At the tail of a small quadcopter, one part holds two antenna tubes and must give in a crash, not snap. Datum: the rear post's foot on the deck; x right, y back, z up, in mm.

- The post is 4 across and 20 high, with a knurled side. The part goes on from above, before the upper deck.
- The deck is 2 thick, with 0.4 chamfers along its upper and lower edges. Its tail has flanks at 17 degrees to the centre line, 2.4 from the post's axis, and a rounded point at y = 5.8. The part mustn't turn on the post.
- Tubes, 3 across: lower ends centred at (±4.4, 7.5, 4.0), pointing along (±0.31, 0.73, 0.61), held over 10 of their length. They push in by hand.
- An antenna wire, up to 1.3 thick, enters each tube's lower end.
- Propeller discs of 65 turn about (±44.2, 6.7); stay 1 clear.
- 3,000 a year, no loose fasteners.

It has to grip, flex and recover, so it is one TPU moulding held by its own stretch. A sleeve 12.5 mm high goes over the post, its bore 0.2 mm under the post at the mouth and tighter further in. A shoe reaches 1.7 mm down both flanks of the tail and fixes the angle. It is drawn 0.05 mm tight on each flank at the deck's top face, and its slot widens downward by 1.5 degrees. Between the deck's chamfers it bears on 1.2 mm of flank, 0.04 mm tight at the upper end and 0.01 mm at the lower.

Each tube has a closed socket, 5.6 mm across, with a bore of 2.8 mm at the mouth. The tube stops on the floor, and the wire comes in through a 1.6 mm hole there. Two 2.2 mm walls and a 2 mm floor tie the sockets to the sleeve, which steadies the tubes.

A two-plate mould parts along the foot and up the flat underside of the sockets. The sockets slant two ways, so a hand-loaded pin forms each bore. Outer walls have 1.5 to 3 degrees of draft, the bores 0.5. A hard blow can still push a tube into a propeller.

The part in CadQuery (millimetres):

```python
"""Antenna mount."""

import math
import cadquery as cq

POST_D = 4.0
TAIL_ANGLE, TAIL_FLANK = 17.0, 2.4  # each flank's slope, and its distance from the rear post
TAIL_APEX = TAIL_FLANK / math.sin(math.radians(TAIL_ANGLE))  # where the flanks meet, behind the post
TAIL_R = 1.0
ANTENNA_SPLAY = 18.0  # outward
ANTENNA_LEAN = 50.0  # back from upright; the tubes pass 3 mm from a 65 mm propeller
ANTENNA_FOOT = (4.4, 7.5, 4.0)  # the tube's lower end, from the foot of the rear post
TUBE_D = 3.0
LEAD_IN = 0.3
SLEEVE_D, SHOE_HALF = 6.8, 3.6
SLEEVE_H, DRAFT, BORE_DRAFT = 12.5, 1.5, 0.5
MOUNT_GRIP = 0.2  # each bore is this much under its post or tube at the mouth, and tighter further in
SOCKET_D, SOCKET_DEPTH = 5.6, 10.0
SOCKET_DRAFT = 3.0  # on its flanks and front, where the mould shuts steel on steel
SOCKET_FRONT, WIRE_HOLE = 1.8, 1.6  # the upright face ahead of the tube's foot, where the antenna wire enters
BRACE_H, BRACE_T, BRACE_NECK = 11.0, 2.2, 4.2
BRACE_INBOARD = 1.1  # from a tube's axis to its brace, which leaves the wire's way free
WEB_T, WEB_L, POCKET_R = 2.0, 10.5, 1.0  # the floor between the sockets, up the slope from the tubes' feet; the pocket over it
SHOE_FRONT, SHOE_BACK, SHOE_HEEL = 0.5, 6.8, 2.4  # from the post; half its width at the back
SHOE_H, SHOE_DROP, SHOE_R = 1.2, 1.7, 0.4  # above and below the deck's top face
SHOE_GRIP = 0.05  # on each flank of the tail
SIDES = (-1, 1)


def symmetric(corners):
    """A sketch from the corners (x, y) of its +x side, from front to back."""
    ring = corners + [(-x, y) for x, y in reversed(corners) if x]
    return cq.Sketch().polygon(ring + ring[:1])


def beyond(plane, offset=0):
    """All the room on the +z side of a plane, from this offset on."""
    return cq.Workplane(plane).workplane(offset=offset).rect(100, 100).extrude(100)


def antenna(side):
    """The lower end of a tube, with z along it and x level, seen from the foot of the rear post."""
    splay, lean = math.radians(ANTENNA_SPLAY), math.radians(ANTENNA_LEAN)
    x, y, z = ANTENNA_FOOT
    along = cq.Vector(side * math.sin(splay), math.cos(splay) * math.sin(lean), math.cos(splay) * math.cos(lean))
    return cq.Plane((side * x, y, z), cq.Vector(0, 0, 1).cross(along), along)


def mount_underside():
    """The flat slope under both sockets, with z into the mount."""
    lean = math.radians(ANTENNA_LEAN)
    normal = cq.Vector(0, -math.cos(lean), math.sin(lean))
    return cq.Plane(cq.Vector(0, *ANTENNA_FOOT[1:]) - normal * (SOCKET_D / 2), (1, 0, 0), normal)


def grip_bore(mouth, held, depth):
    """A tapered bore with a lead-in, that runs from this plane along its z and squeezes the diameter held."""
    radius = (held - MOUNT_GRIP) / 2
    end = radius - (depth - LEAD_IN) * math.tan(math.radians(BORE_DRAFT))
    return (
        cq.Workplane(cq.Plane(mouth.origin, mouth.xDir, mouth.yDir * -1))
        .polyline([(0, 0), (radius + LEAD_IN, 0), (radius, LEAD_IN), (end, depth), (0, depth)])
        .close()
        .revolve(360, (0, 0), (0, 1))
    )


def socket_room(side):
    """The room for a tube, which stops on its floor, and for the antenna wire that enters through that floor."""
    axis = antenna(side)
    mouth = cq.Plane(axis.origin + axis.zDir * SOCKET_DEPTH, axis.xDir, axis.zDir * -1)
    wire_hole = cq.Workplane(axis).circle(WIRE_HOLE / 2).extrude(-2 * SOCKET_FRONT, taper=BORE_DRAFT)
    return grip_bore(mouth, TUBE_D, SOCKET_DEPTH).union(wire_hole).intersect(beyond(socket_front(side)))


def socket_front(side):
    """The face ahead of a tube's foot: upright but for its draft, with z into the socket."""
    axis = antenna(side)
    level = cq.Vector(axis.zDir.x, axis.zDir.y, 0).normalized()
    normal = level - cq.Vector(0, 0, math.tan(math.radians(SOCKET_DRAFT)))
    return cq.Plane(axis.origin - level * SOCKET_FRONT, normal=normal)


def socket():
    """The +x socket: round on top, with drafted flanks that run down past the mount's underside."""
    axis, radius = antenna(1), SOCKET_D / 2
    flare = SOCKET_D * math.tan(math.radians(SOCKET_DRAFT)) / axis.yDir.z
    return (
        cq.Workplane(axis)
        .workplane(offset=SOCKET_DEPTH)
        .moveTo(-radius, 0)
        .lineTo(-radius - flare, -SOCKET_D)
        .lineTo(radius + flare, -SOCKET_D)
        .lineTo(radius, 0)
        .tangentArcPoint((-radius, 0), relative=False)
        .close()
        .extrude(-2 * SOCKET_DEPTH)
        .intersect(beyond(socket_front(1)))
    )


def drafted(outline, height, angle=DRAFT):
    """A block from z = 0 to this height, which narrows by the angle on the way."""
    return cq.Workplane("XY").placeSketch(outline).extrude(height, taper=angle)


def brace():
    """The block that ties both sockets to the sleeve and to each other, cored out from above."""
    foot, along = antenna(1).origin, antenna(1).zDir
    spread, back = along.x / along.y, foot.y + 2 * SOCKET_DEPTH
    outer, inner = (foot.x - foot.y * spread - inboard * math.hypot(1, spread)  # each wall's x, abreast of the post
                    for inboard in (BRACE_INBOARD, BRACE_INBOARD + BRACE_T))
    neck = symmetric([(BRACE_NECK / 2, 0), (BRACE_NECK / 2, back)])
    wedge = symmetric([(0, -outer / spread), (outer + back * spread, back)])
    opening = symmetric([(0, -inner / spread), (inner + back * spread, back)]).vertices("<Y").fillet(POCKET_R)
    pocket = drafted(opening, BRACE_H, -DRAFT).intersect(beyond(mount_underside(), WEB_T))
    return (
        drafted(wedge, BRACE_H)
        .union(drafted(neck, BRACE_H))
        .cut(pocket)
        .cut(beyond(cq.Plane(foot, (1, 0, 0), (0, along.y, along.z)), WEB_L))
    )


def shoe():
    """The mount's foot. It reaches down both flanks of the tail, so that the mount can't turn on its post."""
    outline = symmetric([(SHOE_HALF, SHOE_FRONT), (SHOE_HEEL, SHOE_BACK)]).vertices().fillet(SHOE_R)
    slope = math.radians(TAIL_ANGLE)
    apex, front = TAIL_APEX - SHOE_GRIP / math.sin(slope), -SLEEVE_D / 2
    tail = symmetric([((apex - front) * math.tan(slope), front), (0, apex)]).vertices(">Y").fillet(TAIL_R - SHOE_GRIP)
    return (
        drafted(outline, SHOE_H)
        .union(drafted(outline, -SHOE_DROP))
        .cut(drafted(tail, -SHOE_DROP, -DRAFT))
    )


mount = socket().mirror("YZ", union=True).union(brace())
for face in (cq.Plane.XY(), mount_underside()):
    mount = mount.intersect(beyond(face))
for side in SIDES:
    mount = mount.cut(beyond(antenna(side), SOCKET_DEPTH))

sleeve = cq.Workplane("XY").circle(SLEEVE_D / 2).extrude(SLEEVE_H, taper=DRAFT)
mount = mount.union(sleeve).union(shoe())

for bore in (grip_bore(cq.Plane.XY(), POST_D, SLEEVE_H), *[socket_room(side) for side in SIDES]):
    mount = mount.cut(bore)

result = mount
```
